A crawler's front axle rolls freely about a lengthwise axis, on the part wanted here. Wires to the front motors cross the same joint.

Measured from the inner face of the axle cover, toward the body:
- The cover and a neck plate, both with 14.8 mm centre holes, end at 7.5. Four M3 screws on a 24 mm circle at 45° come through them and 4.5 mm beyond the face.
- Two ball bearings, bore 12, inner rings 14.9 outside: the first begins at 8.0, the second ends at 25.1.
- A loose sleeve, 14.1 long, follows, then an E-clip for a 10 mm groove, 1.2 thick. End play 0.3.
- The battery begins at 45.
- Behind the face, the motors leave 5.8 mm of room.

Four 1.3 mm leads must pass, and their plugs, 5.8 x 4.5, one at a time. Loads are a 200 N pull and the axle's 8 N, which acts 18 mm behind the face. Damp air. 100 a year.

The plug's diagonal is 7.3 mm, so the bore is 8. Inside a 12 mm journal that leaves a 2 mm wall, and 1 mm under the clip's groove. There 28 mm² carry the 200 N pull at 7 MPa. The axle's 8 N, 26 to 43 mm from the bearings, hardly bends it. Stainless 303 turns easily and stands the damp.

All the outside faces that matter are turned in one chucking, so journal, collar and flange seat run true to each other.
- The flange is 30 mm across for the screw circle. At 4.5 thick it gives the M3 screws their thread and stays 1.3 mm off the motors.
- The 14.5 mm collar, 8.0 long, fits the plates' holes and touches only the first bearing's inner ring.
- The groove starts at 39.5, which is bearing, sleeve and 0.3 mm of play. The end is at 42.7, short of the battery.

Both ends of the bore are chamfered for the leads.

The part in CadQuery (millimetres):

```python
"""Spindle. Hollow for the front motors' wires. z = 0 is the flange's seat."""

import math
import cadquery as cq

AXLE_Y = 82  # half the wheelbase
MOUTH = -18
HATCH_FRONT = -25
PIVOT_D = 12
PIVOT_BORE = 8
BEARING_FRONT = -56
JOURNAL_D = PIVOT_D - 0.01  # g6
FLANGE_D, FLANGE_T, FLANGE_PCD, COLLAR_D = 30, 4.5, 24, 14.5  # spindle
CLIP_Y = HATCH_FRONT + 0.5
CLIP_GROOVE = 10
CLIP_T = 1.2
CLIP_LAND = 2
FLANGE_Y = -AXLE_Y - MOUTH
COLLAR_L = BEARING_FRONT - FLANGE_Y
GROOVE_AT, GROOVE_W = CLIP_Y - FLANGE_Y, CLIP_T + 0.05
SPINDLE_L = GROOVE_AT + CLIP_T + CLIP_LAND


def turned(points):
    """A round piece about z from its half section."""
    return cq.Workplane("XZ").polyline(points).close().revolve(360, (0, 0, 0), (0, 1, 0))


FLANGE_SCREWS = [(FLANGE_PCD / 2 * math.cos(math.radians(a)), FLANGE_PCD / 2 * math.sin(math.radians(a))) for a in (45, 135, 225, 315)]

r, b, g = JOURNAL_D / 2, PIVOT_BORE / 2, CLIP_GROOVE / 2
spindle = turned([(b + 0.5, -FLANGE_T), (FLANGE_D / 2, -FLANGE_T), (FLANGE_D / 2, 0), (COLLAR_D / 2, 0), (COLLAR_D / 2, COLLAR_L - 0.3), (COLLAR_D / 2 - 0.3, COLLAR_L), (r, COLLAR_L),
                  (r, GROOVE_AT), (g, GROOVE_AT), (g, GROOVE_AT + GROOVE_W), (r, GROOVE_AT + GROOVE_W),
                  (r, SPINDLE_L - 0.5), (r - 0.5, SPINDLE_L), (b + 0.3, SPINDLE_L), (b, SPINDLE_L - 0.3), (b, 0.5 - FLANGE_T)])
spindle = spindle.cut(cq.Workplane("XY").pushPoints(FLANGE_SCREWS).circle(3 / 2).extrude(-FLANGE_T))

result = spindle
```
